This wheel carries the front end of a toothed rubber track on a pool robot and passes drive between the track and a cross axle. Distances run outward from the robot's middle plane. The belt is 40 mm wide, centred at 125, and 2.8 mm thick with 3.7 mm lugs outside; the axle lies 52 mm above the floor. Its inner teeth are 22 mm long, 2.4 high, 4.6 wide at the root and 3 at the tip, at 12.8 mm pitch in mid-belt. The axle is an 8 mm hexagon up to 104, then 6 mm round to 107, with an M4 thread in its end. A fixed bush from 110 to 127 has a 16 mm bore that narrows inward to 15.66. Its tube, 24.4 mm across, has gussets that fall from radius 43 at 104 to 11.5 at 120. A brush roller ends at 89.5. Expect 2.1 N m and 50 N of belt pull, under water; 80,000 a year.

The axle height less belt and lug leaves a rim radius of about 45.5 mm. Twenty-three grooves fit it: 23 x 12.8 / 2π - 1.4 = 45.5 mm.

The wheel is moulded in PP-GF30, which is stiff and hardly takes up water. It is a hollow dish, open inward, so that the bush's tube and gussets fit inside the rim.

Each groove leaves at least 0.4 mm beside the tooth. It is open on the inner side and closed at 136.4, just beyond the teeth, which keeps the belt from running off outward.

The hub is the journal, 15.75 mm at its shoulder and tapering with the bush. A hexagon socket 14 mm deep takes the torque: 2,100 / (6 x 1.15 x 30 mm²) = 10 MPa on the loaded half of each flat. A screw and washer hold the 3 mm web at its floor on the axle's step. The hub's nose ends at 90, so it also keeps the roller in place with 0.5 mm of play.

The model, in CadQuery:

```python
"""Front wheel. Its hexagon fits the axle, which takes the drive across to the right track."""

import math
import cadquery as cq

LEAST_DRAFT = 0.55
TRACK_X = 125
BELT = 2.8
TRACK_PITCH = 12.8
FRONT_GROOVES = 23
FRONT_RIM = FRONT_GROOVES * TRACK_PITCH / math.tau - BELT / 2
TOOTH_W, TOOTH_TIP, TOOTH_H, TOOTH_L, TOOTH_PLAY = 4.6, 3, 2.4, 22, 0.4
RIM_IN, RIM_OUT, WHEEL_FACE = 106, 144, 145
POCKETS, POCKET_DEPTH = 20, 5
FRONT_NOSE, FRONT_FLOOR, FRONT_SEAT = 90, 104, 107  # a hub's inner end, the floor of its socket, the seat of its washer
JOURNAL, JOURNAL_TAPER, HUB_NOSE, END_PLAY, LEAD_IN = 15.75, 0.01, 13.2, 0.6, 0.6
BUSH_L = 17
BUSH_X = 126
AXLE_AF = 8
AXLE_TIP = 6


def polar(r, degrees):
    return r * math.cos(math.radians(degrees)), r * math.sin(math.radians(degrees))


def hexagon(af):
    return [polar(af / math.sqrt(3), 60 * k) for k in range(6)]


def hub_socket(af, mouth, floor):
    """A hub's socket, which widens toward its chamfered mouth."""
    wider = lambda z, more=0: hexagon(af + 2 * (more + (floor - z) * math.tan(math.radians(LEAST_DRAFT))))
    return (
        cq.Workplane("XY", origin=(0, 0, mouth - 0.1))
        .polyline(wider(mouth - 0.1, LEAD_IN))
        .close()
        .workplane(offset=LEAD_IN + 0.1)
        .polyline(wider(mouth + LEAD_IN))
        .close()
        .workplane(offset=floor - mouth - LEAD_IN)
        .polyline(wider(floor))
        .close()
        .loft(ruled=True)
    )


def wheel_face(r):
    """The dished outer face, from the ring of pockets to the hub."""
    return [(r - 9.5, RIM_OUT - 0.8), (r - 17.5, WHEEL_FACE - 0.3), (23, WHEEL_FACE - 0.2), (17, WHEEL_FACE - 1.6), (12, WHEEL_FACE - 2.4),
            (8.6, WHEEL_FACE - 3.6)]


def wheel(r, grooves, nose, seat):
    """A wheel about z, which runs outward from the robot's middle plane; its first groove lies on +x."""
    floor, shoulder, land = RIM_OUT - POCKET_DEPTH, BUSH_X + 1 + END_PLAY, BUSH_X + 0.5 - BUSH_L
    face = wheel_face(r)[::-1]
    back = [(u, z - 2.4) for u, z in wheel_face(r)[1:-1]]
    body = (
        cq.Workplane("XZ")
        .moveTo(0, seat)
        .lineTo(4.75, seat)
        .lineTo(5.15, shoulder + 1.5)
        .lineTo(7.3, shoulder + 3)
        .lineTo(7.6, WHEEL_FACE - 4.8)
        .lineTo(*face[0])
        .spline(face[1:], includeCurrent=True)
        # pockets and rim
        .lineTo(r - 9, floor)
        .lineTo(r - 4, floor)
        .lineTo(r - 3.6, RIM_OUT)
        .lineTo(r, RIM_OUT)
        .lineTo(r - 0.4, RIM_IN + 0.8)
        .lineTo(r - 1, RIM_IN)
        .lineTo(r - 4.15, RIM_IN)
        .lineTo(r - 4.5, floor - 2.2)
        .lineTo(r - 11.2, floor - 2.2)
        .lineTo(r - 11.6, RIM_OUT - 3)
        .spline(back, includeCurrent=True)
        # hub
        .lineTo(10.1, WHEEL_FACE - 6.5)
        .lineTo(9.8, shoulder)
        .lineTo(JOURNAL / 2, shoulder)
        .lineTo(JOURNAL / 2 - (shoulder - land) * JOURNAL_TAPER, land)
        .lineTo(HUB_NOSE / 2 + 0.25, land - 3.5)
        .lineTo(HUB_NOSE / 2, nose + LEAD_IN)
        .lineTo(HUB_NOSE / 2 - LEAD_IN, nose)
        .lineTo(0, nose)
        .close()
        .revolve(360, (0, 0, 0), (0, 1, 0))
        .edges(cq.selectors.RadiusNthSelector(-1))
        .fillet(0.8)
    )

    ribs = (
        cq.Workplane("XY", origin=(0, 0, floor - 0.5))
        .polarArray(r - 6.6, 0, 360, POCKETS)
        .rect(7.2, 1.8)
        .extrude(RIM_OUT - 0.9 - (floor - 0.5), taper=2)
    )

    root, mouth, foot = r - TOOTH_H - 0.25, TOOTH_W / 2 + 2 * TOOTH_PLAY, TOOTH_TIP / 2 + TOOTH_PLAY
    length = TRACK_X + TOOTH_L / 2 + TOOTH_PLAY - (RIM_IN - 1)
    groove = (
        cq.Workplane("XY", origin=(0, 0, RIM_IN - 1))
        .polyline([(r + 1, -mouth), (r + 1, mouth), (root, foot), (root, -foot)])
        .close()
        .offset2D(length * math.tan(math.radians(0.6)), "intersection")
        .extrude(length, taper=0.6)
        .val()
    )
    teeth = cq.Workplane("XY").polarArray(0, 0, 360, grooves).eachpoint(lambda loc: groove.moved(loc))
    return body.union(ribs).cut(teeth)


axle_tip = (
    cq.Workplane("XY", origin=(0, 0, FRONT_FLOOR - 1))
    .circle((AXLE_TIP + 0.2) / 2)
    .extrude(FRONT_SEAT - FRONT_FLOOR + 2)
)

result = (
    wheel(FRONT_RIM, FRONT_GROOVES, FRONT_NOSE, FRONT_SEAT)
    .cut(hub_socket(AXLE_AF + 0.15, FRONT_NOSE, FRONT_FLOOR))
    .cut(axle_tip)
)
```
